- Holds a small limit switch on the flank of a linear stage. Fitters slide it along to set the stroke, and raise or lower it by 1 mm to set the click.
- Flank: upright, with a T-slot that holds M3 square nuts. The slot's centreline is the height datum.
- Switch: 19.8 × 10.2 × 6.4 mm, two 2.35 mm holes 9.5 mm apart, 2.5 mm below the datum. Its inner face must stand 2 mm off the flank, to put the lever in its track.
- A cam passes overhead, 7.5 mm above the datum.
- Load: the lever's few newtons.
- Dry indoor air. 300 a year.

The switch must sit 2 mm off the flank, so the bracket is a flat 2 mm plate with no bend. In steel that thickness still has room for five turns of M2 thread; two such holes, 9.5 mm apart, take the switch directly without nuts behind it.

The plate is 38 × 11 mm. Raised by its full 1 mm, the top edge is still 1 mm below the cam. Both M3 screws sit to one side, 13.5 and 20 mm from the switch's middle, so their heads clear the switch's body and can be tightened with it in place. Their holes are upright slots, 3.4 mm wide, with 1 mm of movement up and down. Once tight, the two screws also stop the plate from tilting; while they are loose the slots let it tilt, so the fitter holds it level with the T-slot as he sets the click.

It is laser-cut from DC01 with 1 mm corners, drilled and tapped in a jig, tumbled and blackened.

CAD program (CadQuery, mm):

```python
"""Far switch bracket.

z = 0 lies on the flank and y is the height; the origin is on the T-slot's centreline, at the switch's middle.
"""

import cadquery as cq

CLEAR = {3: 3.4, 4: 4.5, 5: 5.5}
SWITCH_DROP = 2.5
SWITCH_HOLES = 9.5
BRACKET_HEAD, BRACKET_TAIL, BRACKET_H, BRACKET_R = 13, 25, 11, 1
BRACKET_T = (4.5, 2)  # near and far: each lever has a track of its own
BRACKET_SCREWS = (13.5, 20)
BRACKET_LIFT = 2
thickness = BRACKET_T[1]
corner = BRACKET_R

plate = (
    cq.Workplane("XY")
    .center((BRACKET_TAIL - BRACKET_HEAD) / 2, 0)
    .rect(BRACKET_HEAD + BRACKET_TAIL, BRACKET_H)
    .extrude(thickness)
    .edges("|Z")
    .fillet(corner)
)

slots = (
    cq.Workplane("XY")
    .pushPoints([(x, 0) for x in BRACKET_SCREWS])
    .slot2D(BRACKET_LIFT + CLEAR[3], CLEAR[3], 90)
    .extrude(thickness)
)

holes = (
    cq.Workplane("XY")
    .pushPoints([(way * SWITCH_HOLES / 2, -SWITCH_DROP) for way in (-1, 1)])
    .circle(2 / 2)
    .extrude(thickness)
)

result = plate.cut(slots).cut(holes)
```
